Each side shell of a service robot, about 2 kg of painted 1.9 mm aluminium, needs a foot inside its lower edge to stand on and to stop it moving sideways. With x outward, y back and z up from the floor, the support plate's top is at z 190.8, and the plate has two 6.6 mm holes at x 190, y ±50. The shell's outer skin follows |x/a|^3.1 + |y/b|^3.1 = 1, with a and b 217.6 and 246.5 mm at z 190.8, and 220.8 and 248.0 at z 224.8. No driver can reach this place once the shell is on; the shell is lowered the last 2.7 mm, and screws at its top then hold it down. Luggage knocks the shell from outside. Two per robot make 200 a year.

No tool reaches the foot, so it locates with pegs and leaves the holding down to the screws above. Two 6 mm pegs, 2.5 mm long, drop into the 6.6 mm holes. The 2.7 mm of lift clears them, the play lets two pegs enter together, and a 0.4 mm chamfer leads them in.

The foot must match a doubly curved skin and leave no marks outside, so I print it in PA12 powder and bond it. Its pad is 128 mm long, 34 mm high and 2.6 mm thick, and follows the inner skin with 0.1 mm for glue. The large area spreads a knock over the bond.

Two feet, 22 mm wide and 5 mm thick, reach inward to x 182. A 3 mm rib on each ties it to the pad up to 30 mm above the plate, so that a sideways knock does not peel the pad at its lower edge.

CAD program (build123d, mm):

```python
"""Shell foot."""

import math
from functools import cache
from build123d import *

Z = Vector(0, 0, 1)
CUT, KEEP = Mode.SUBTRACT, Mode.INTERSECT
PLATE_T = 4.76
SHEET_T = 1.9
BOND = 0.1
PEG_D = 6
PEG_L = 2.5
EGG = [(30, 196, 237), (250, 223, 249), (480, 233, 253), (720, 214, 232), (920, 150, 164)]  # the back repeats the front
FULLNESS = 3.1
SHELL_T = SHEET_T
FLOOR_Z = 186
FLOOR_TOP = FLOOR_Z + PLATE_T
SIDE_FEET = [(190, 50), (190, -50)]
BRACKET_T = 5


def at(x, y, z, way=Z):
    """A place whose z axis points along way."""
    return Plane((x, y, z), z_dir=way).location


def level(points, z, way=Z):
    return [at(x, y, z, way) for x, y in points]


def block(xs, ys, zs, mode=Mode.ADD):
    add(Solid.make_box(abs(xs[1] - xs[0]), abs(ys[1] - ys[0]), abs(zs[1] - zs[0]), Plane((min(xs), min(ys), min(zs)))), mode=mode)


def span(size, middle=0):
    return middle - size / 2, middle + size / 2


def turned(profile):
    """The solid of a profile of (radius, z) about z."""
    with BuildPart() as p:
        with BuildSketch(Plane.XZ):
            with BuildLine():
                Polyline(*profile, close=True)
            make_face()
        revolve(axis=Axis.Z)
    return p.part


def pegs(points, z):
    """Under a foot that stands at z."""
    peg = turned([(0, 1), (PEG_D / 2, 1), (PEG_D / 2, 0.4 - PEG_L), (PEG_D / 2 - 0.4, -PEG_L), (0, -PEG_L)])
    add([place * peg for place in level(points, z)])


TURNS = [math.radians(90 + 7.5 * k) for k in range(48)]


def girth(z):
    """Half width and half depth at a height, on the smooth curve through the rows."""
    return [sum(row[i] * math.prod((z - other[0]) / (row[0] - other[0]) for other in EGG if other is not row) for row in EGG) for i in (1, 2)]


def oval(a, b, turn, n):
    c, s = math.cos(turn), math.sin(turn)
    return Vector(a * c, b * s) / (abs(c) ** n + abs(s) ** n) ** (1 / n)


def skin_normal(z, turn):
    point = lambda z, t: oval(*girth(z), t, FULLNESS) + Z * z
    return (point(z, turn + 0.001) - point(z, turn - 0.001)).cross(point(z + 1, turn) - point(z - 1, turn)).normalized()


def skin_point(z, turn, inset=0, square=True):
    """The point at that height which lies inset under the skin, measured square to it or level."""
    normal = skin_normal(z, turn)
    out = Vector(normal.X, normal.Y)
    return oval(*girth(z), turn, FULLNESS) + Z * z - out * (inset / out.length ** (2 if square else 1))


def loop(points):
    return Face(Wire(Edge.make_spline(points, periodic=True, parameters=list(range(len(points) + 1)))))


@cache
def egg(inset=0):
    with BuildPart() as p:
        loft([loop([skin_point(z, t, inset) for t in TURNS]) for z in range(10, 941, 93)])
    return p.part


def bonded(t, gap):
    """Trims a bracket to the inside of a cover of that thickness."""
    add(egg(t + gap), mode=KEEP)


def glue_pad(xs, ys, zs, t):
    with BuildPart() as p:
        block(xs, ys, zs)
        add(egg(t + 2.7), mode=CUT)
    return p.part


def side_bracket(z, points, reach):
    """Bonded into a side shell; its feet stand on the plate at z."""
    x = points[0][0]
    with BuildPart() as p:
        add(glue_pad((x, 300), span(128), (z, z + 34), SHELL_T))
        for _, y in points:
            block((x - 8, 300), span(22, y), (z, z + BRACKET_T))
            with BuildSketch(Plane.XZ.offset(-y - math.copysign(9.5, y))):
                Polygon((x - 8, z), (300, z), (300, z + 30), (reach, z + 30), (x - 8, z + BRACKET_T + 1), align=None)
            extrude(amount=1.5, both=True)
        bonded(SHELL_T, BOND)
    return p.part


with BuildPart() as p:
    add(side_bracket(FLOOR_TOP, SIDE_FEET, 208))
    pegs(SIDE_FEET, FLOOR_TOP)

result = p.part
```
